Needed: the winding for one pole of a stepper motor, 400,000 a year, laid by machine directly on the insulated pole.

- It gives 140 ampere-turns at 5.6 A, held without time limit, and loses no more than 4 W measured cold.
- The pole is 83 mm long and 10 mm wide. Its insulation stands up to 1.31 mm off the sides, and 1.35 mm above each end at the crown.
- Measured out along the pole from the motor's axis, the turns lie between 28.4 and 36.2 mm.
- The next pole, at 45°, carries the same winding. A needle 2.3 mm wide must still pass between the two.
- Start and finish both leave at the rear end, upright, 27.3 mm out along the pole and 6.84 mm either side of its middle. Each is pinched there in a slot in the insulation, which opens toward the coil and runs from 4.2 mm above the stack up to a circuit board. They pass through this board, whose far face is 9.8 mm above the stack, and are soldered there.

At 5.6 A, 140 ampere-turns means 25 turns. I choose 1.0 mm enamelled copper. A mean turn is about 211 mm, so the coil takes 5.3 m and has about 0.116 ohm, which loses 3.6 W. The current density is 5.6 / 0.785 = 7.1 A/mm².

The turns lie in five layers of 6, 5, 5, 5 and 4 at a pitch of 1.06 mm. The last layer starts two pitches nearer the yoke, where the slot is wider. That leaves a lane of 3.5 mm between neighbours, or 3.2 mm beside the finish lead, for the needle.

The first layer bends at 1.6 mm radius and each further one by a pitch more. The start slants from its upright into the first turn. The finish runs back from the yoke and crosses to the other upright. Both ends stand 0.8 mm beyond the board for soldering.

CAD program (FreeCAD, mm):

```python
"""Coil. x runs out along the pole from the motor's axis. The rear end faces -z, so the board and the wire's two ends lie at negative z."""

import math
import FreeCAD as App
import Part
from FreeCAD import Vector

STACK_LENGTH = 83
STEM_WIDTH = 10
SLOT_OUTER = 37.5  # axis to the yoke
LINER = 0.85
LINER_PLAY = 0.1
LINER_DRAFT = 0.5  # degrees
LINER_LENGTH = STACK_LENGTH / 2 - 0.2
FENCE_HEIGHT = 8.2  # the walls that keep the end turns
SADDLE_HEIGHT = 0.5
WIRE_D = 1
ENAMEL = 0.022  # drawn as one with the copper
WIRE_PITCH = 1.06
WIRE_BEND = 1.6  # first layer
LAYER_TURNS = (6, 5, 5, 5, 4)  # 25 turns; neighbouring coils leave a lane of 3.5 in the slot for the 2.3 needle
LAST_LAYER_SKIP = 2 * WIRE_PITCH  # the last layer begins so much nearer the yoke, where the slot is wide enough for it
WIRE_SLOT_X = 27.3
END_BEND, END_JOG = 1.5, 60  # radius of the bends that lead the ends to their slots in the insulation, and the start's angle
END_RUN_IN = 0.2  # the finish runs straight so far before it rises in its slot
WIRE_PROUD = 0.8  # coil ends beyond the board
BOARD_THICKNESS = 1.6


def tan(degrees):
    return math.tan(math.radians(degrees))


LINER_INSIDE = LINER_PLAY + LINER + LINER_LENGTH * tan(LINER_DRAFT)  # iron to the liner's face, at mid-stack
WIRE_CLEAR = LINER_INSIDE + WIRE_PITCH / 2  # iron to the middle of the first layer
WIRE_TIP = FENCE_HEIGHT + BOARD_THICKNESS + WIRE_PROUD
WIRE_SLOTS = [(WIRE_SLOT_X, side * (STEM_WIDTH / 2 + WIRE_CLEAR)) for side in (1, -1)]  # the start's and the finish's, on the pole on the x axis
COIL_START, COIL_HEADING, COIL_TOWARD = Vector(*WIRE_SLOTS[0], -WIRE_TIP), Vector(0, 0, 1), Vector(1, 0, 0)


def coil_steps():
    """The wire's way round the pole on the x axis, as (straight, twist, bend angle, bend radius, pitch); z = 0 is the stack's rear end.

    It leaves its slot next to the pole shoe; the first layer runs out to the yoke, the second back, and so on.
    The last ends at the yoke, and the finish runs back beside it and over to the other slot.
    """
    rise = LINER + SADDLE_HEIGHT + WIRE_D / 2 + ENAMEL - WIRE_BEND
    along, across = STACK_LENGTH + 2 * rise, 2 * (COIL_START.y - WIRE_BEND)
    depth = (len(LAYER_TURNS) - 1) * WIRE_PITCH  # first layer to last
    crown = rise + WIRE_BEND + depth
    upright = WIRE_TIP - crown - END_BEND
    first = SLOT_OUTER - WIRE_CLEAR - LAYER_TURNS[0] * WIRE_PITCH  # x of the first turn
    last = first + (sum((-1) ** layer * turns for layer, turns in enumerate(LAYER_TURNS)) - 1) * WIRE_PITCH + LAST_LAYER_SKIP
    sine, cosine = math.sin(math.radians(END_JOG)), math.cos(math.radians(END_JOG))
    slant = (first - WIRE_SLOT_X - 2 * END_BEND * (1 - cosine)) / sine
    entry = crown + END_BEND - 2 * END_BEND * sine - slant * cosine  # where the start has come into line with the first turn
    steps = [(upright, 0, END_JOG, END_BEND, 0), (slant, 180, END_JOG, END_BEND, 0)]
    for layer, turns in enumerate(LAYER_TURNS):
        bend, pitch = WIRE_BEND + layer * WIRE_PITCH, (-1) ** layer * WIRE_PITCH
        turn = [(along, 0, 90, bend, pitch), (across, 0, 90, bend, pitch)]
        climb = (along + WIRE_PITCH, 0, 90, bend - WIRE_PITCH, pitch) if layer else (along + entry - rise, 90, 90, bend, pitch)
        winding = [climb, *(turn * 2 * turns)[1:]]
        if layer == len(LAYER_TURNS) - 1:  # the wire crosses the front end at a slant
            span = across + 2 * bend - WIRE_PITCH
            skew, more = math.degrees(math.atan2(LAST_LAYER_SKIP, span)), math.hypot(LAST_LAYER_SKIP, span) - span
            winding[:3] = [(along + WIRE_PITCH, skew, 90, bend - WIRE_PITCH, 0), (across + more, 0, 90, bend, 0), (along, skew, 90, bend, pitch)]
        steps += winding
    return steps[:-2] + [(along + crown - END_BEND - rise, -90, 90, END_BEND, 0), (last - WIRE_SLOT_X - 4 * END_BEND - END_RUN_IN, 90, 90, END_BEND, 0),
                         (depth - 2 * END_BEND, 180, 90, END_BEND, 0), (END_RUN_IN, -90, 90, END_BEND, 0), (upright, 0, 0, 0, 0)]


def coil_path():
    here, heading, toward, edges = COIL_START, COIL_HEADING, COIL_TOWARD, []
    for straight, twist, angle, bend, pitch in coil_steps():
        corner = here + heading * straight
        edges.append(Part.makeLine(here, corner))
        here = corner
        if angle:
            toward = App.Rotation(heading, twist).multVec(toward)
            pivot = heading.cross(toward)
            turn = App.Rotation(pivot, angle)
            onward, inward = turn.multVec(heading), turn.multVec(toward)
            end = here + (toward - inward) * bend + pivot * (pitch * angle / 360)
            handle = 4 / 3 * tan(angle / 4) * bend  # of the arc's Bezier curve
            curve = Part.BezierCurve()
            curve.setPoles([here, here + heading * handle, end - onward * handle, end])
            edges.append(curve.toShape())
            here, heading, toward = end, onward, inward
    return Part.Wire(edges)


profile = Part.Wire([Part.makeCircle(WIRE_D / 2 + ENAMEL, COIL_START, COIL_HEADING)])
coil = coil_path().makePipeShell([profile], True, False)

result = coil
Part.show(result)
```
